This part joins a welding robot's lower arm to its forearm and houses both axes' drives. The datum is on the elbow axis, which is Y; X is forward, Z up, in mm. The elbow reducer seats at y 85 (pilot 113, reaching 21 in, sixteen M5 on 123) and its motor at y -20 (pilot 70, four M5 on 90). The forearm's reducer, 110 across, lies along X at z 140 against a face at x 130 (twelve M4 on 102), with a 110 seal ahead of it. Its 60 mm square motor sits inside, 67 to the right. Cables enter at x 70, y 64, z 142 by a 34 hole. An 8.5 kg feeder assembly stands on top at z 215. The elbow drive peaks at 612 N m, and an end buffer pushes with 15 kN at y 125, 98 from the axis. IP54, low mass, 400 yearly.

Two crossing drives, a cable room and a seal against dust call for one closed box. I sand cast it in A356 round two cores, treat it to T6 and mill only the seats and cover faces. Walls are about 7 mm, also round the forearm's seal: (124 - 110) / 2.

A ring inside keeps the elbow reducer's grease apart from the cables. An opening of 168 x 102 in the top lets the forearm's motor in, and one of 104 x 78 at the back gives access to the cable connectors, which a cast web holds. At 612 N m each of the sixteen reducer screws carries 612 / 0.0615 / 16 = 620 N.

The buffer meets a cast lug. A flared foot supports it up to y 82, so the 15 kN acts on 43 mm of lever. The lug is about 43 x 30 there with rounded corners, which gives about 105 MPa.

The model, in build123d:

```python
"""Elbow housing."""

import math
from bisect import bisect
from itertools import accumulate
from typing import NamedTuple
from build123d import *

X, Y, Z = Vector(1, 0, 0), Vector(0, 1, 0), Vector(0, 0, 1)
DRAFT = 1.5
BLEND = 4  # where two forms of a casting meet
LEAD_IN = 0.5
PITCH = {3: 0.5, 4: 0.7, 5: 0.8, 6: 1, 8: 1.25, 10: 1.5}


class Holes(NamedTuple):
    """A pattern of holes in a face, whose normal points out of the metal."""
    face: Plane
    spots: list
    d: float
    depth: float
    kind: str = "through"  # through, blind, tap, tap through, ream, ream blind (to its floor), ream through
    sink: float = 0  # depth of a counterbore
    sink_d: float = 0
    fine: float = 0  # pitch of a fine thread
    proud: float = 0  # how far cast metal stands above the face

    @property
    def pitch(self):
        return self.fine or PITCH[self.d]

    @property
    def places(self):
        return [self.face.location * Pos(u, v) for u, v in self.spots]


class Seat(NamedTuple):
    """A stepped bore: (diameter, depth from the face) for each step; fits are the steps that take a lead-in."""
    face: Plane
    steps: list
    fits: tuple = ()


class Key(NamedTuple):
    """A DIN 6885 key: its shaft, its width and height, how far it stands proud, and the keyway's depth in the hub."""
    shaft: float
    wide: float
    proud: float
    deep: float

    @property
    def top(self):
        return self.shaft / 2 + self.proud

    @property
    def keyway(self):
        return self.shaft / 2 + self.deep


class Servo(NamedTuple):
    frame: float
    corner: float
    bolt_circle: float
    bolt: int
    pilot: float
    pilot_long: float
    flange: float
    stator: float
    brake: float
    encoder: float
    key: Key
    shaft_long: float
    plug: float
    sealed: bool = False  # its flange has a groove for an O-ring

    @property
    def shaft(self):
        return self.key.shaft


class Cycloidal(NamedTuple):
    """Heights are measured from the case's mounting face toward the output."""
    flange_d: float
    flange: float
    pilot: float
    back: float
    front: float
    output_d: float
    output: float
    case_circle: float
    case_bolt: int
    case_bolts: int
    output_circle: float
    output_bolt: int
    spread: float
    bore: float


def face(at, out, along=X):
    return Plane(at, x_dir=along, z_dir=out)


def polar(radius, angle):
    return radius * math.cos(math.radians(angle)), radius * math.sin(math.radians(angle))


def ring(circle, count, start=0):
    return [polar(circle / 2, start + 360 * k / count) for k in range(count)]


def grid(us, vs):
    return [(u, v) for u in us for v in vs]


MIDDLE = [(0, 0)]


def radial(centre, radius, angle, plane=Plane.XZ):
    """The face at that angle on a round wall, whose axis is normal to the plane."""
    out = plane.x_dir.rotate(Axis((0, 0, 0), plane.z_dir), angle)
    return face(Vector(centre) + out * radius, out, plane.z_dir)


def zero_hole(plane):
    """One lies on each side of every joint; the mastering gauge's two pins enter them when the axis is at zero."""
    return Holes(plane, MIDDLE, 3, 3, "ream blind", proud=1)


ELBOW_RISE = 140
KEY_19 = Key(19, 6, 2.5, 2.8)
SERVO_750 = Servo(80, 104, 90, 5, 70, 3, 8, 85, 35, 28, KEY_19, 35, 16, sealed=True)
CYCLO_J3 = Cycloidal(133, 18, 113, 21, 23, 94, 39, 123, 5, 16, 74, 8, 26, 24)
J4_CASE_D = 110
J4_CASE_CIRCLE = 102
SEAL_J3 = (32, 45, 7)
PLUG_D = 10
PLUG_PITCH = 1
GLAND_D = 25
GLAND_PITCH = 1.5
COUPLER_BUSH_D = 40
WRIST_BUSH_D = 24
J3_SHAFT_Z = 5
J3_SHAFT_SCREWS_AT = (22, 66)
J3_SEAT_Y = 85
ELBOW_BACK, NOSE_X, ELBOW_TOP = -118, 172, 215
ELBOW_ROWS = [(ELBOW_BACK, 66, 221, 62, 110, 6), (0, 66, 221, 62, 110, 6), (95, 68, 221, 62, 110, 6), (122, 72, 218, 62, 105, 5), (148, 76, 207, 62, 76, 2.8), (163, 78, 202, 62, 63, 2), (NOSE_X, 78, 202, 62, 62, 2)]  # x, under, top, left, right, fullness
ELBOW_SECTIONS = 48  # the short nose keeps its full wall round the J4 seal
ELBOW_ROOM = [(-106, 73, 202, 55, 103, 6), (0, 73, 202, 55, 103, 6), (70, 74, 201, 55, 103, 6), (95, 75, 196, 55, 103, 6), (116, 78, 195, 54, 99, 5)]
WEB_R, WEB_LEFT, WEB_RIGHT, WEB_CORNERS = 76, 56, 17, [(166, 124), (-113, 124), (-113, 80)]
WEB_ROOM = [(-78, 22, 8), (88, 22, 8), (110, 58, 8), (110, 104, 8), (-100, 104, 8), (-100, 78, 8)]
J3_BOSS_R, J3_ROOM_R, J3_RING_R, J3_MOTOR_Y, J3_PAD_R = 72, 53, 64, -20, 54
J3_SUMP_R, J3_SUMP_TOP, J3_SUMP_WIDE = 64, 10, 44  # the gear room is cored wider below, for an even wall
J3_LUG_ANGLE, J3_LUG_TOP, J3_LUG = 45, 142, (75, 120, 16)  # the stop lug, at its root: from and to along its ray, and half its width
J3_LUG_FOOT, J3_FOOT_TOP, J3_FOOT_DRAFT = (50, 130, 31), 82, 22  # a flared foot ties it to the reducer's boss and the wall
J3_LUG_ROOT = face((0, WEB_LEFT - 6, 0), Y, radial((0, 0, 0), 0, J3_LUG_ANGLE).z_dir)
PORT_AT, PORT_Y, PORT_BOSS_R, PORT_D = (70, 142), 64, 32, 34
FITTING_BOLTS = ring(52, 3, 60)
FITTING_ANGLE = 205
TOP_OPENING, LEDGE_POCKET, LEDGE_DEEP = (-78, 90, -72, 30), (70, 114, -72, -14), 10  # x from, to, y from, to
BACK_OPENING = (104, 78)
BACK_AT = (-22, 138)
J4_SEAT_X = 130
J3_SEAT = Seat(face((0, J3_SEAT_Y, 0), Y), [(CYCLO_J3.pilot, CYCLO_J3.back + 2)], (CYCLO_J3.pilot,))
J3_CASE_SCREWS = Holes(J3_SEAT.face, ring(CYCLO_J3.case_circle, CYCLO_J3.case_bolts), 5, 14, "tap")
J3_MOTOR_SEAT = Seat(face((0, J3_MOTOR_Y, 0), -Y, -X), [(SERVO_750.pilot, 4), (SEAL_J3[1], 15), (38, -J3_MOTOR_Y)], (SERVO_750.pilot, SEAL_J3[1]))
J3_MOTOR_SCREWS = Holes(J3_MOTOR_SEAT.face, ring(SERVO_750.bolt_circle, 4, 45), 5, 14, "tap")
J3_FILL = Holes(face((0, J3_MOTOR_Y + J3_SHAFT_Z + J3_SHAFT_SCREWS_AT[0], -WEB_R), -Z), MIDDLE, PLUG_D, WEB_R - J3_SUMP_R, "tap through", fine=PLUG_PITCH)
J3_VENT = J3_FILL._replace(face=radial((0, J3_FILL.face.origin.Y, 0), WEB_R, 205))  # on top while the forearm hangs down
ELBOW_ZEROS = zero_hole(radial((0, J3_SEAT_Y - 6, 0), J3_BOSS_R - 1, 90)), zero_hole(face((NOSE_X - 5, 0, ELBOW_ROWS[-1][2]), Z))
PORT = Seat(face((PORT_AT[0], PORT_Y, PORT_AT[1]), Y, Vector(polar(1, FITTING_ANGLE)[0], 0, polar(1, FITTING_ANGLE)[1])), [(PORT_D, 18)])
PORT_SCREWS = Holes(PORT.face, FITTING_BOLTS, 4, 14, "tap through")
J4_SEAT = Seat(face((NOSE_X, 0, ELBOW_RISE), X, Y), [(J4_CASE_D, NOSE_X - J4_SEAT_X), (76, NOSE_X - ELBOW_ROOM[-1][0])], (J4_CASE_D,))
J4_CASE_SCREWS = Holes(J4_SEAT.face.offset(J4_SEAT_X - NOSE_X), ring(J4_CASE_CIRCLE, 12, 15), 4, 10, "tap")
TOP_FACE = face((0, 0, ELBOW_TOP), Z)
TOP_SCREWS = Holes(TOP_FACE, grid((-100, 0, 80), (-82, 40)), 5, 9, "tap")
BRACKET_SCREWS = Holes(TOP_FACE.offset(-LEDGE_DEEP), grid([102], (-56, -32)), 5, 13, "tap through")
BACK_FACE = face((ELBOW_BACK, *BACK_AT), -X, -Y)
BACK_SCREWS = Holes(BACK_FACE, grid((-61, 61), (-44, 44)), 5, 8.5, "tap")
AIR_PORT = Holes(BACK_FACE, [(-62, -26)], PLUG_D, ELBOW_ROOM[0][0] - ELBOW_BACK, "tap through", fine=PLUG_PITCH)  # for a user's air line, and capped
ELBOW_GLANDS = Holes(face((0, -ELBOW_ROWS[0][4], 0), -Y), [(-86, 121), (-53, 140), (-86, 159)], GLAND_D, 7.5, "tap through", fine=GLAND_PITCH, proud=1)
CABLE_WEB = 8
ELBOW_WEB_X = -78
ELBOW_WEB = (-26, 60, 94, 182)
WEB_SEATS = [Seat(face((ELBOW_WEB_X, 0, z), -X, Y), [(d, CABLE_WEB)]) for d, z in ((COUPLER_BUSH_D, 120), (WRIST_BUSH_D, 164))]


def outline(corners):
    """A flat shape from its corners (u, v) or (u, v, radius)."""
    shape = Face(Wire.make_polygon([(u, v, 0) for u, v, *_ in corners]))
    for u, v, *radius in corners:
        if radius:
            shape = shape.fillet_2d(radius[0], [shape.vertices().sort_by_distance((u, v, 0))[0]])
    return shape if shape.normal_at().Z > 0 else -shape


def oblong(u0, u1, v0, v1, radius=0):
    return outline([(u, v, radius) if radius else (u, v) for u, v in ((u0, v0), (u1, v0), (u1, v1), (u0, v1))])


def centred(size, radius=0, at=(0, 0)):
    return oblong(at[0] - size[0] / 2, at[0] + size[0] / 2, at[1] - size[1] / 2, at[1] + size[1] / 2, radius)


def disc(radius, at=(0, 0)):
    return Face(Wire.make_circle(radius, Plane((*at, 0))))


def drafted(shape, parting, ahead, back=0, edges=(0, 0), draft=DRAFT):
    """An outline on the parting plane, drawn out with draft to each side, its far edges rounded."""
    flat = parting * shape
    with BuildPart() as block:
        for length, way, radius in ((ahead, parting.z_dir, edges[0]), (back, -parting.z_dir, edges[1])):
            if length:
                extrude(flat if flat.normal_at().dot(way) > 0 else -flat, length, taper=draft)
                if radius:
                    fillet(block.faces().sort_by(Axis(parting.origin, way))[-1].edges(), radius)
    return block.part


def sideways(shape, left, right, edges=(0, 0), draft=DRAFT):
    """The same for a side view (x, z) that is parted on the robot's middle plane."""
    return drafted(shape, Plane.XZ, right, left, edges[::-1], draft)


def prism(shape, plane, start, end):
    return Solid.extrude(plane.offset(start) * shape, plane.z_dir * (end - start))


def broken(profile):
    """A turned outline (r, z) in which (r, z, c) is a corner with a chamfer."""
    points = []
    for k, (r, z, *chamfer_size) in enumerate(profile):
        for other in (profile[k - 1], profile[(k + 1) % len(profile)]) if chamfer_size else ():
            step = (Vector(*other[:2]) - Vector(r, z)).normalized() * chamfer_size[0]
            points.append((r + step.X, z + step.Y))
        if not chamfer_size:
            points.append((r, z))
    return points


def half_section(profile):
    return Plane.XZ * outline(broken(profile))


def turned(profile, plane=Plane.XY):
    return plane * Solid.revolve(half_section(profile), 360, Axis.Z)


def rod(d, plane, start, end):
    return Solid.make_cylinder(d / 2, abs(end - start), plane.offset(min(start, end)))


def blend(shape, radius=BLEND):
    """Adds a form to the casting that is being built, with a fillet where it meets the rest."""
    add(shape)
    fillet(edges(Select.NEW), radius)


def drilled_depth(holes):
    """How deep the drill's full diameter goes."""
    if holes.kind == "tap":
        return holes.depth + 2 * holes.pitch
    return holes.depth + {"ream": 1, "blind": 0, "ream blind": 0}.get(holes.kind, 0.5)


def drill_size(holes):
    if "tap" in holes.kind:
        return round(holes.d - holes.pitch + 0.01, 1)
    return holes.d - (0.1 if holes.d < 5 else 0.2 if holes.d < 13 else 0.5) if "ream" in holes.kind else holes.d


def drill(*patterns):
    """Cuts patterns of holes in the piece that is being built."""
    for holes in patterns:
        r, core, top = holes.d / 2, drill_size(holes) / 2, holes.proud
        mouth = [(holes.sink_d / 2, top), (holes.sink_d / 2, -holes.sink), (r, -holes.sink)] if holes.sink else [(r, top)]
        if "through" in holes.kind:
            end = [(r, -drilled_depth(holes)), (0, -drilled_depth(holes))]
        else:
            point_angle = 118 if "blind" in holes.kind else 140
            end = [(r, -holes.depth), (core, -holes.depth), (core, -drilled_depth(holes)), (0, -drilled_depth(holes) - core / math.tan(math.radians(point_angle / 2)))]
        with Locations(*holes.places):
            add(turned(list(dict.fromkeys([(0, top), *mouth, *end]))), mode=Mode.SUBTRACT)


def bore(*seats):
    """Cuts stepped bores, with a lead-in at each fit."""
    for seat in seats:
        profile, top = [(0, 0)], 0
        for d, depth in seat.steps:
            profile += [(d / 2 + LEAD_IN, -top), (d / 2, -top - LEAD_IN)] if d in seat.fits else [(d / 2, -top)]
            profile.append((d / 2, -depth))
            top = depth
        add(turned([*profile, (0, -top)], seat.face), mode=Mode.SUBTRACT)


def section(x, y0, y1, z0, z1, n):
    """A rounded outline across X, widest on z = 0, from where both halves lean in by the draft. n: 2 is an ellipse, 6 nearly square."""
    y, half, edges = (y0 + y1) / 2, (y1 - y0) / 2, []
    for high in (z1, z0):
        lean = math.tan(math.radians(DRAFT)) * abs(high)
        turns = [k * math.pi / 400 for k in range(401)]
        rise = [abs(math.sin(t)) ** (2 / n) if 0 < k < 400 else 0 for k, t in enumerate(turns)]
        fine = [Vector(x, y + (half - lean * r) * math.copysign(abs(math.cos(t)) ** (2 / n), math.cos(t)), high * r) for t, r in zip(turns, rise)]
        run = [0, *accumulate((b - a).length for a, b in zip(fine, fine[1:]))]
        spots = [(bisect(run, s := run[-1] * k / 12) - 1, s) for k in range(1, 12)]
        points = [fine[0], *(fine[i] + (fine[i + 1] - fine[i]) * ((s - run[i]) / (run[i + 1] - run[i])) for i, s in spots), fine[-1]]
        ways = [Vector(0, -lean, way * high).normalized() * (run[-1] / 12) for way in (1, -1)]
        edges.append(Edge.make_spline(points, ways, parameters=list(range(13)), scale=False))
    return Wire(edges)


def even(rows, count):
    """Rows at even steps, on curves that pass through the given ones and never overshoot them."""
    steps = [math.hypot(b[0] - a[0], max(abs(v - u) for u, v in zip(a[1:5], b[1:5]))) for a, b in zip(rows, rows[1:])]
    rates = [[(v - u) / h for u, v in zip(a, b)] for a, b, h in zip(rows, rows[1:], steps)]
    slopes = [rates[0], *([2 * p * q / (p + q) if p * q > 0 else 0 for p, q in zip(a, b)] for a, b in zip(rates, rates[1:])), rates[-1]]
    out = []
    for i in range(count):
        s, k = i * sum(steps) / (count - 1), 0
        while k < len(steps) - 1 and s > steps[k]:
            s, k = s - steps[k], k + 1
        t, h = s / steps[k], steps[k]
        out.append([(1 + 2 * t) * (1 - t) ** 2 * a + t * (1 - t) ** 2 * h * p + t * t * (3 - 2 * t) * b + t * t * (t - 1) * h * q for a, b, p, q in zip(rows[k], rows[k + 1], slopes[k], slopes[k + 1])])
    return out


def flowing(rows, parting=Plane.XZ, count=24):
    """A smooth body along X through rows (x, under, top, left, right, fullness), lofted over count sections."""
    return Solid.make_loft([parting * section(x, under, top, -left, right, n) for x, under, top, left, right, n in even(rows, count)])


ELBOW_AXIS = face((0, 0, 0), Y)


def elbow_bosses():
    """Round bosses on the elbow's sides: the machined face, the radius at the root, and the root's depth under that face."""
    return [(J3_SEAT.face, J3_BOSS_R, 45), (J3_MOTOR_SEAT.face, J3_PAD_R, 8), (PORT.face, PORT_BOSS_R, 14)]


def elbow_skin():
    with BuildSketch() as web:
        Circle(WEB_R)
        tangents = [polar(WEB_R, math.degrees(math.atan2(v, u) + side * math.acos(WEB_R / math.hypot(u, v)))) for (u, v), side in ((WEB_CORNERS[0], -1), (WEB_CORNERS[-1], 1))]
        Polygon(tangents[0], *WEB_CORNERS, tangents[1], align=None)
        fillet([v for v in web.vertices() if v.Y > WEB_R], 12)
    with BuildPart() as skin:
        add(flowing(ELBOW_ROWS, count=ELBOW_SECTIONS))
        blend(sideways(web.face(), WEB_LEFT, WEB_RIGHT, (4, 6)))
        *bosses, port = (drafted(disc(radius), plane.offset(-root), root) for plane, radius, root in elbow_bosses())
        for boss in bosses:
            blend(boss, BLEND - 1)
        add(port)
        add(drafted(oblong(*J3_LUG_FOOT[:2], -J3_LUG_FOOT[2], J3_LUG_FOOT[2], 24), J3_LUG_ROOT, J3_FOOT_TOP - J3_LUG_ROOT.origin.Y, draft=J3_FOOT_DRAFT))
        add(drafted(oblong(*J3_LUG[:2], -J3_LUG[2], J3_LUG[2], 7), J3_LUG_ROOT, J3_LUG_TOP - J3_LUG_ROOT.origin.Y, edges=(2, 0)))
    return skin.part


def elbow_rooms():
    with BuildPart() as room:
        add(flowing(ELBOW_ROOM))
        add(prism(outline(WEB_ROOM), Plane.XZ, -WEB_LEFT + 8, WEB_RIGHT - 7) - rod(2 * J3_RING_R, ELBOW_AXIS, -90, 90))
        extrude(TOP_FACE.offset(10) * oblong(*TOP_OPENING, 9), -40)
        extrude(BACK_FACE * centred(BACK_OPENING, 20), -20)
        extrude(Plane.YZ.offset(ELBOW_WEB_X) * oblong(*ELBOW_WEB, 20), CABLE_WEB, mode=Mode.SUBTRACT)
    sump = rod(2 * J3_SUMP_R, ELBOW_AXIS, 0, J3_SUMP_WIDE) & prism(oblong(-WEB_R, WEB_R, -WEB_R, J3_SUMP_TOP), Plane.XZ, -J3_SUMP_WIDE, 0)
    return [room.part, sump + rod(2 * J3_ROOM_R, ELBOW_AXIS, 0, J3_SEAT_Y)]


with BuildPart() as elbow:
    add(elbow_skin())
    split(bisect_by=TOP_FACE, keep=Keep.BOTTOM)
    add(elbow_rooms(), mode=Mode.SUBTRACT)
    extrude(TOP_FACE * oblong(*LEDGE_POCKET, 7), -LEDGE_DEEP, mode=Mode.SUBTRACT)
    bore(J3_SEAT, J3_MOTOR_SEAT, J4_SEAT, PORT, *WEB_SEATS)
    drill(J3_CASE_SCREWS, J3_MOTOR_SCREWS, J4_CASE_SCREWS, J3_FILL, J3_VENT, PORT_SCREWS, TOP_SCREWS, BRACKET_SCREWS, BACK_SCREWS, AIR_PORT, ELBOW_GLANDS, *ELBOW_ZEROS)

result = elbow.part
```
